Builders of an unmanned helicopter want to screw a light or an aerial to its nose. Design the bar that takes it.

- Supports: two round stand-offs, 9 mm across, with M3 threads, 72 mm apart. Their line is the datum.
- Fixing: two free M3 holes, 40 mm apart, centred between the supports and 5 to 7 mm above their line.
- Screws at the supports: M3 x 8 button heads. They need at least 4 mm of thread, and may go no deeper than 6 mm.
- Room: a payload tray passes nearby, so stay within 20 mm above and 13 mm below the line.
- Load: 100 g at 2 g, so 2 N, with vibration.
- Outdoors. The yearly need is 300.

With 2 N to carry, stiffness against rattling and a cheap outline matter more than strength. The bar is routed from 3 mm phenolic laminate sheet in one set-up.

At 3 mm the M3 x 8 screws keep 5 mm for the stand-offs' threads. Stress is no issue: 1 N at each free hole, 16 mm from a support, gives 16 N mm on a section 13.6 mm wide, under 1 MPa.

The bar is 84 x 17 mm and lies off centre. Its lower edge is 4.5 mm below the supports' line, flush with the stand-offs, and its upper edge is 12.5 mm above. This leaves 6.5 mm from the free holes' centres, 6 mm up, to the upper edge. All four holes are 3.4 mm and the corners have a 3 mm radius.

CAD program (CadQuery, mm):

```python
"""Cross bar. Across the nose, on two spacers."""

import cadquery as cq

CLEAR = {2.5: 2.9, 3: 3.4, 4: 4.5, 6: 6.6}  # clearance holes, ISO 273
NOSE_PLATE_HALF = 42
SPACER_Y = 36
CROSS_BAR_W, CROSS_BAR_T, CROSS_BAR_SHIFT = 17, 3, 4

result = (
    cq.Workplane("XY")
    .center(0, CROSS_BAR_SHIFT)
    .rect(2 * NOSE_PLATE_HALF, CROSS_BAR_W)
    .extrude(CROSS_BAR_T)
    .edges("|Z")
    .fillet(3)
    .copyWorkplane(cq.Workplane("XY", origin=(0, 0, CROSS_BAR_T)))
    .pushPoints(
        [(side * SPACER_Y, 0) for side in (-1, 1)]
        + [(side * 20, CROSS_BAR_SHIFT + 2) for side in (-1, 1)]
    )
    .hole(CLEAR[3])
)
```
